Everything that turns the camera hangs from this plate, about 0.28 kg with the plate itself, and it must float on rubber inside the aircraft's capsule. It should also screen the camera's space from the wiring above. Measure from the pan axis, x forward.

Four dampers on a 56 mm square button into it; their necks are 6.5 mm across and grip a 1.5 mm panel. The plate may sway 2.5 mm any way. Two wire ducts at ±y, 14 mm wide, reach in to 69.5 mm radius, and it is put in past hooks at 78 mm radius.

The pan servo's case, 23 × 12 mm, passes through, centred at x = −5.5. Its lugs rest on top, with M2 screws at x = 8.5 and −19.5. A bearing housing is screwed underneath with M3 at y = ±19. A bundle of leads needs a 9 mm grommet at (0, 30). Fifty a year.

The dampers' grooves settle the thickness at 1.5 mm. Phenolic laminate of that gauge is stiff and light enough for 0.28 kg, and is routed and drilled in one go.

- The plate is nearly a full disc, 76 mm in radius, because it also screens the camera from the wiring. It still passes the hooks by 2 mm.
- The notches for the ducts start at 67 mm and are 19 mm wide. That is 2.5 mm of air on each side, the whole of the allowed sway.
- The servo's opening is 23.4 × 12.4 mm, so the case drops in with 0.2 mm a side while its lugs rest on the top face. Holes of 2.2 mm take its screws.
- Two 3.4 mm holes hold the bearing housing across the servo's narrow side, where there is room for the screws.
- The four 6.5 mm damper holes lie well outside the housing, so the plate resists rocking when the camera swings.

The part in FreeCAD (millimetres):

```python
"""Gimbal plate. The pale ceiling of the camera's space; it hangs on four dampers."""

import FreeCAD as App
import Part
from FreeCAD import Vector

DUCT_R = 69.5
DUCT_W = 14
DECK_R, DECK_T = 76, 1.5
DAMPER_SQUARE = 56
DAMPER_HOLE = 6.5
SWAY = 2.5
GIMBAL_LEAD_AT = (0, 30)
LEAD_HOLE = 9
SERVO_L = 23
SERVO_W = 12
SERVO_OFFSET = 5.5
SERVO_HOLES = (SERVO_OFFSET - 14, SERVO_OFFSET + 14)  # standard micro servo, lug holes 28 apart
HOUSING_EAR_Y = 19


def corners(x, y):
    return [(x, y), (-x, y), (-x, -y), (x, -y)]


DAMPERS = corners(DAMPER_SQUARE / 2, DAMPER_SQUARE / 2)


def rounded_block(x, y, length, width, radius):
    """A deck-thick block centred on (x, y), with its upright edges rounded."""
    block = Part.makeBox(length, width, DECK_T, Vector(x - length / 2, y - width / 2, 0))
    upright = [e for e in block.Edges if e.BoundBox.ZLength > DECK_T / 2]
    return block.makeFillet(radius, upright)


def hole(x, y, radius):
    return Part.makeCylinder(radius, DECK_T, Vector(x, y, 0))


def deck_outline(play=1):
    """A disc with a notch for each wire duct."""
    disc = Part.makeCylinder(DECK_R, DECK_T)
    disc.rotate(Vector(0, 0, 0), Vector(0, 0, 1), 90)  # the seam falls in a notch
    y = DUCT_R - play + 10
    return disc.cut([rounded_block(0, s * y, DUCT_W + 2 * play, 20, 3) for s in (-1, 1)])


outline = deck_outline(SWAY)

cuts = [rounded_block(-SERVO_OFFSET, 0, SERVO_L + 0.4, SERVO_W + 0.4, 1.5)]
cuts.append(hole(*GIMBAL_LEAD_AT, LEAD_HOLE / 2))
cuts += [hole(-x, 0, 1.1) for x in SERVO_HOLES]
cuts += [hole(x, y, DAMPER_HOLE / 2) for x, y in DAMPERS]
cuts += [hole(0, y, 1.7) for y in (HOUSING_EAR_Y, -HOUSING_EAR_Y)]
plate = outline.cut(cuts)

result = plate
Part.show(result)
```
